Job: the rotating axle of a twin track wheel. It turns in a suspension arm and carries one wheel half at each end.

All lengths count from its middle. Two sealed ball bearings, 20 × 47 × 14 mm, sit from 16 to 30 mm on each side. Their outer rings are held in the arm. Each wheel half has a 20 mm bore, bears on the bearing's inner ring at 30 mm, and has a 10 mm thick floor that starts at 52 mm. One M10 × 25 screw through that floor pulls the half on.

The track's front idler uses the same axle and sets the worst case: a stone in the track presses the tyre of each half with 4.8 kN, 50 mm from the middle. The axle passes no torque and turns at up to 810 rpm. Mud and water reach the wheels. The robots need 90 axles a year.

Each screw has to clamp a wheel half and a bearing's inner ring against something solid. A collar in the middle does that: 25 mm in diameter and 32 mm long, exactly the space between the bearings.

The bearing seats are 20.01 mm for a light press. Beyond them the axle drops to 19.96 mm, so bearings and wheels slide over the ends. It stops at 51.5 mm, half a millimetre short of the wheel's floor. The screw therefore pulls the wheel against the bearing and not against the axle's end.

The load acts 27 mm outside the bearing's centre: 4.8 kN × 27 mm = 130 N m. On a 20 mm section that is 165 MPa, below the 190 MPa at which stainless 303 may yield. The steel needs no paint and turns cleanly.

Both ends are tapped M10, 19 mm deep; the screw uses 14.5 mm. The part is symmetrical, turned and tapped from each end, then passivated.

The part in CadQuery (millimetres):

```python
"""Wheel axle."""

import math
import cadquery as cq

PITCH = {3: 0.5, 4: 0.7, 5: 0.8, 6: 1.0, 8: 1.25, 10: 1.5, 12: 1.75}
CORE = {3: 2.5, 4: 3.3, 5: 4.2, 6: 5.0, 8: 6.8, 10: 8.5, 12: 10.2}
DRILL_POINT = 140
SLIP = 0.04
LOOSE = 0.2
TIGHT = 0.01
AXLE_D, AXLE_L, AXLE_TAP = 20, 103, 19
WHEEL_BEARING = (20, 47, 14)  # 6204
AXLE_COLLAR_D, BEARING_SPACER = 25, (41, WHEEL_BEARING[1] - LOOSE, 32)  # between the inner rings and between the outer ones
BEARING_FACE = BEARING_SPACER[2] / 2 + WHEEL_BEARING[2]


def turned(points, z=0):
    """Revolves a half section, given as (diameter, z), about the Z axis."""
    section = cq.Workplane("XZ", origin=(0, 0, z)).polyline([(d / 2, h) for d, h in points]).close()
    return section.revolve(360, (0, 0, 0), (0, 1, 0))


def core_depth(m, depth):
    """A blind thread is drilled three pitches deeper than it is tapped."""
    return depth + 3 * PITCH[m]


def drill_tip(d):
    return d / 2 / math.tan(math.radians(DRILL_POINT / 2))


def blind_tap(z, m, depth):
    floor = core_depth(m, depth)
    return turned([(0, 0), (m, 0), (m, -depth), (CORE[m], -depth), (CORE[m], -floor), (0, -floor - drill_tip(CORE[m]))], z)


collar, end, c = BEARING_SPACER[2] / 2, AXLE_L / 2, 1
half = [(AXLE_COLLAR_D, collar), (AXLE_D + TIGHT, collar), (AXLE_D + TIGHT, BEARING_FACE - 1), (AXLE_D - SLIP, BEARING_FACE),
        (AXLE_D - SLIP, end - c), (AXLE_D - SLIP - 2 * c, end), (0, end)]
tap = blind_tap(end, 10, AXLE_TAP)
axle = turned([*[(d, -z) for d, z in reversed(half)], *half]).cut(tap).cut(tap.mirror("XY"))

result = axle
```
